This is the housing of the valve between pump and plasma chamber. Datum: where the upright poppet axis crosses the outlet's axis.

- Chamber: flat aluminium wall 25 mm thick, 38 mm in front; 38 mm port, 55 mm below datum, amid four tapped M6 holes, 14 mm deep, 41 mm to either side of its axis and 25 mm above and below. Fitters reach the valve only from behind.
- Outlet: aluminium tube to the rear, 44.5 mm outside, 38 mm bore, joined for good.
- Poppet: 50 mm across, shuts downward 23 mm below datum, lifts 25 mm. Its seal covers 39 to 45 mm diameter; a 33 mm nose dips through the seat.
- Bonnet: lands 42 mm above datum, with a 53.9 mm spigot 3 mm deep and a 67.9 mm rim.
- Air cylinder, above the bonnet: four M5 screws, 30 mm each way from the axis, pull upward with 1300 N in all.

Inside is vacuum with traces of oxygen and fluorine plasma; no joint may leak. 40 a year.

The outlet tube is aluminium and must be welded in, so the body is 6061-T6 too. It also tolerates oxygen and fluorine bare. At 40 a year it is milled from bar, 100 x 76 x 132 mm. Bore, seat and bonnet groove share one set-up, so the poppet lands square.

The 54 mm bore leaves 2 mm round the poppet. The seat opening is 36 mm: it clears the nose by 1.5 mm and ends 1.5 mm inside the seal. Below it, the 38 mm inlet runs 20 mm past the axis, so it opens under the whole seat.

O-ring grooves seal the wall face (46 mm inside, 2.7 mm deep) and the bonnet (58 mm, 1.9 mm). Four M6 bolts pass through the full depth, since only the rear can be reached. The M5 threads are 14 mm deep and carry 325 N each (1300 / 4). A socket 3 mm deep locates the outlet tube for welding.

CAD program (CadQuery, mm):

```python
"""Valve body. About the point where the poppet's axis crosses the outlet's. The chamber lies toward +y; the plane named front is the rear face."""

import cadquery as cq

PITCH = {3: 0.5, 4: 0.7, 5: 0.8, 6: 1, 8: 1.25, 10: 1.5, 12: 1.75, 16: 2}
CLEAR = {3: 3.4, 4: 4.5, 5: 5.5, 6: 6.6, 8: 9}
SINK = {4: 8, 5: 10, 6: 11, 8: 15}
KF = {16: (30, 17.2, 20, 16), 40: (55, 41.2, 44.5, 38)}  # ISO 2861: outside, recess, tube, bore
LEAD_IN = 0.8
VALVE_W, VALVE_D, VALVE_Z0, VALVE_Z1 = 100, 76, -90, 42
VALVE_BORE = 54
SEAT_BORE = 36
SEAT_Z = -23
INLET_Z = -55
VALVE_BOLT, TIE_SCREW = (41, 25), 30
PORT_SEAL = (46, 3.5)
BONNET_SEAL = (58, 2.5)
SPIGOT = 3


def tap(body, d, depth):
    """Blind tapped holes; the core drill goes three pitches further."""
    places = body.rarray(2 * TIE_SCREW, 2 * TIE_SCREW, 2, 2)
    core = cq.Workplane(body.plane).rarray(2 * TIE_SCREW, 2 * TIE_SCREW, 2, 2)
    core = core.circle(round(d - PITCH[d], 1) / 2).extrude(-(depth + 3 * PITCH[d]))
    return places.hole(d, depth).cut(core)


def groove_depth(ring):
    """A face seal is squeezed by 23%."""
    return round(0.77 * ring[1], 1)


def groove_of(ring):
    """Inside, outside and depth of a face seal's groove; the atmosphere presses the ring on the inner wall."""
    bore, cord = ring
    return bore, round(bore + 2 * round(1.35 * cord, 1), 1), groove_depth(ring)


def face_groove(ring, plane, way):
    """A face seal's groove, cut along the plane's normal (way 1) or against it (way -1)."""
    inside, outside, depth = groove_of(ring)
    return cq.Workplane(plane).circle(outside / 2).circle(inside / 2).extrude(way * depth)


half = VALVE_D / 2
top = cq.Workplane("XY", origin=(0, 0, VALVE_Z1))
front = cq.Workplane("XZ", origin=(0, -half, 0))
inlet = cq.Workplane("XZ", origin=(0, half, INLET_Z))

body = (
    cq.Workplane("XY", origin=(0, 0, VALVE_Z0))
    .box(VALVE_W, VALVE_D, VALVE_Z1 - VALVE_Z0, centered=(True, True, False))
    .copyWorkplane(top)
    .hole(VALVE_BORE, VALVE_Z1 - SEAT_Z)
    .faces(">Z")
    .edges("%CIRCLE")
    .chamfer(LEAD_IN)
)

body = (
    body.copyWorkplane(cq.Workplane("XY", origin=(0, 0, SEAT_Z)))
    .hole(SEAT_BORE, SEAT_Z - INLET_Z)
    .copyWorkplane(inlet)
    .circle(KF[40][3] / 2)
    .cutBlind(half + 20)
    .copyWorkplane(front)
    .hole(KF[40][3], half)
    .copyWorkplane(front)
    .hole(KF[40][2], SPIGOT)
)

body = body.cut(face_groove(PORT_SEAL, inlet.plane, 1))
body = body.cut(face_groove(BONNET_SEAL, top.plane, -1))

body = (
    body.copyWorkplane(cq.Workplane("XZ", origin=(0, -half, INLET_Z)))
    .rarray(2 * VALVE_BOLT[0], 2 * VALVE_BOLT[1], 2, 2)
    .cboreHole(CLEAR[6], SINK[6], 8)
)
body = tap(body.copyWorkplane(top), 5, 14)

result = body
```
